A hydraulic cylinder swings the front blade of our robot. Both its ends need a pivot that can be taken out for service.

At each end the cylinder's eye is 30 mm wide with a 25.2 mm bore. It sits between two steel cheeks, each 9.5 mm thick with a 25.2 mm hole; the cheeks' outer faces are 50.1 mm apart. There is 0.4 to 0.5 mm between the eye and each cheek.

The cylinder has a 50 mm bore and its valve opens at 160 bar, so the joint carries up to 31.4 kN. The blade moves through 26°, slowly and a few times per call-out. Mud and water reach the joint. Twenty a year.

At 31.4 kN shear is harmless: two sections of 489 mm² give 32 MPa. Bending between cheek and eye decides. Half the load on a 12.8 mm lever makes 200 N m, or about 130 MPa in a 25 mm pin, which C45 carries without hardening.

The shank is 24.96 mm, so it slides through the 25.2 mm holes by hand. A 31 mm head, 4 mm thick, stops it on one side. On the other a standard circlip sits in a groove of 23.9 mm. From head to groove it measures 50.9 mm, 0.8 mm more than the cheeks, so that paint and weld distortion don't stop the ring from going in. Three millimetres of steel remain beyond the groove, with a chamfer to find the holes.

It is turned from bar and parted off, then the head is faced in a second chucking. Zinc plating slows rust, but the eye rubs it off where it turns under load. So that the pin doesn't rust in, it is coated with water-resistant grease when it is fitted, and again at each service.

CAD program (CadQuery, mm):

```python
"""Cylinder pin."""

import cadquery as cq

PLATE_10 = 9.53


def half_section(*points):
    """The sketch of a turned piece from (diameter, z) pairs."""
    return cq.Workplane("XZ").polyline([(diameter / 2, z) for diameter, z in points]).close()


def groove(rim, floor, start, width):
    """The four corners of a groove in a half section."""
    return (rim, start), (floor, start), (floor, start + width), (rim, start + width)


SHAFT_CLIP = {12: (11.5, 1, 1.1), 25: (23.9, 1.2, 1.3)}  # DIN 471: groove, thickness, groove's width
RAM_EYE = 30
LUG_Y = RAM_EYE / 2 + 0.5 + PLATE_10 / 2
RAM_GRIP = 2 * LUG_Y + PLATE_10 + 0.8
d = 25
grip = RAM_GRIP

floor, _, slot = SHAFT_CLIP[d]
shank, end = d - 0.04, -grip - slot - 3
pin = half_section(
    (0, end),
    (shank - 1.6, end),
    (shank, end + 0.8),
    *groove(shank, floor, -grip - slot, slot),
    (shank, 0),
    (d + 6, 0),
    (d + 6, 3),
    (d + 4, 4),
    (0, 4),
).revolve(360, (0, 0, 0), (0, 1, 0))

result = pin
```
